Inside a pump casing, water must pass from the inlet socket to the first stage without mixing with the delivery water around it. The datum is the front face of the first stage's wall; distances run forward.
- Stage wall: 2 mm stainless sheet with a 40.1 mm hole. The joint is permanent, and nothing may stand proud behind the wall.
- An impeller neck of 36 mm turns inside that hole, reaching to 1 mm behind the datum.
- Socket: 37.4 mm outside, ending 38 mm forward. Its O-ring, 33 × 3 mm in a 33.2 mm groove, lies from 41 to 45 mm forward.
- The socket slides in blind when the casing goes on.
- Casing wall: 49.5 mm forward.
- Pressure outside exceeds that inside by up to 0.42 MPa.
- Water to 60 °C; 20,000 a year.

The O-ring sets the bore. At 38 mm it leaves 2.4 mm for the 3 mm cord, a 20% squeeze. Nobody sees the ring go in, so the mouth opens to 39.4 mm, just wider than the ring on its groove, and tapers to size over 3 mm. The tube is 48 mm long, which ends the taper where the groove begins and leaves 1.5 mm to the casing.

At the stage end a 40 mm spigot centres the tube, and the 42 mm outside forms a shoulder for welding. The spigot is 1.7 mm long, so it stops 0.3 mm short of the wall's far face. The neck has 1 mm of room all round.

It is turned from 304 tube. The 2 mm wall sees only 0.42 × 21 / 2 = 4.4 MPa, so stiffness for turning and welding matters more than strength.

The part in CadQuery (millimetres):

```python
"""Inlet tube. z = 0 is its mouth, 48 mm forward of the brief's datum, and z runs back toward the stage."""

import cadquery as cq

NOSE_HOLE = 38
COVER_X = 156
STAGES = 4
PITCH = 18
SECTION_T = 2
TUBE_D = 42
TUBE_X = 34
TUBE_SPIGOT = (40, 1.7)
STAGE_X = [COVER_X - PITCH * (STAGES - k) for k in range(STAGES)]
TUBE_L = STAGE_X[0] - SECTION_T - TUBE_X

TUBE_BORE = [
    (NOSE_HOLE / 2 + 0.7, 0),
    (NOSE_HOLE / 2, 3),
    (NOSE_HOLE / 2, TUBE_L + TUBE_SPIGOT[1]),
]

tube = (
    cq.Workplane("XZ")
    .polyline(
        TUBE_BORE
        + [
            (TUBE_SPIGOT[0] / 2, TUBE_L + TUBE_SPIGOT[1]),
            (TUBE_SPIGOT[0] / 2, TUBE_L),
            (TUBE_D / 2, TUBE_L),
            (TUBE_D / 2, 0),
        ]
    )
    .close()
    .revolve(360, (0, 0, 0), (0, 1, 0))
)

result = tube
```
